Three of these carry a bench heater of 2 kg, plus 20 N from the glassware on it; that makes 18,000 a year.
- Each holds the housing's flat underside 14 mm above the bench and bears up to 15 N.
- An M4 pan-head screw comes from below, with a head 8 mm across and 3.1 mm high on a washer 9 mm across and 0.8 mm thick. It must not touch the bench.
- The screw also holds an internal post, so it has to be tight: a steel sleeve, 6 mm outside and 5 mm long, stands between washer and housing and takes the clamping force.
- The housing's edge is 12 mm from the screw's axis, and its flat underside ends 8 mm from it.
- The unit must not slide on a 10° slope. Spilt water and solvents run over the bench.

Grip and a soft stand call for rubber; I choose NBR, compression moulded.

A screw clamped straight on rubber works loose, so the sleeve takes the load and the rubber is only nipped. The web round the sleeve is 5.6 mm thick against the sleeve's 5 mm, which squeezes it by 0.6 mm and keeps the foot from turning.

Below the web a 9.5 mm bore takes the washer and the head. The head ends 14 − 5 − 0.8 − 3.1 = 5.1 mm above the bench. The bore widens to 9.9 mm at its mouth, so the core pin pulls out.

Outside, the foot tapers from 16 mm at the housing to 14.5 mm at the sole, which releases it from the cavity. The sole's edge is rounded by 1.2 mm. About 40 mm² of rubber remains on the bench, so 15 N gives 0.4 MPa.

The model, in CadQuery:

```python
"""Foot."""

import cadquery as cq

FOOT_H, FOOT_D, FOOT_SOLE_D = 14, 16, 14.5
FOOT_WEB = 5.6
FOOT_BORE = 9.5
SLEEVE_D = 6

bore = cq.Solid.makeCone(FOOT_BORE / 2 + 0.2, FOOT_BORE / 2, FOOT_H - FOOT_WEB)

foot = (
    cq.Workplane("XZ")
    .polyline([(0, 0), (FOOT_SOLE_D / 2, 0), (FOOT_D / 2, FOOT_H), (0, FOOT_H)])
    .close()
    .revolve(360, (0, 0, 0), (0, 1, 0))
    .faces("<Z")
    .edges()
    .fillet(1.2)
    .cut(bore)
    .faces(">Z")
    .workplane(origin=(0, 0, FOOT_H))
    .hole(SLEEVE_D)
)

result = foot
```
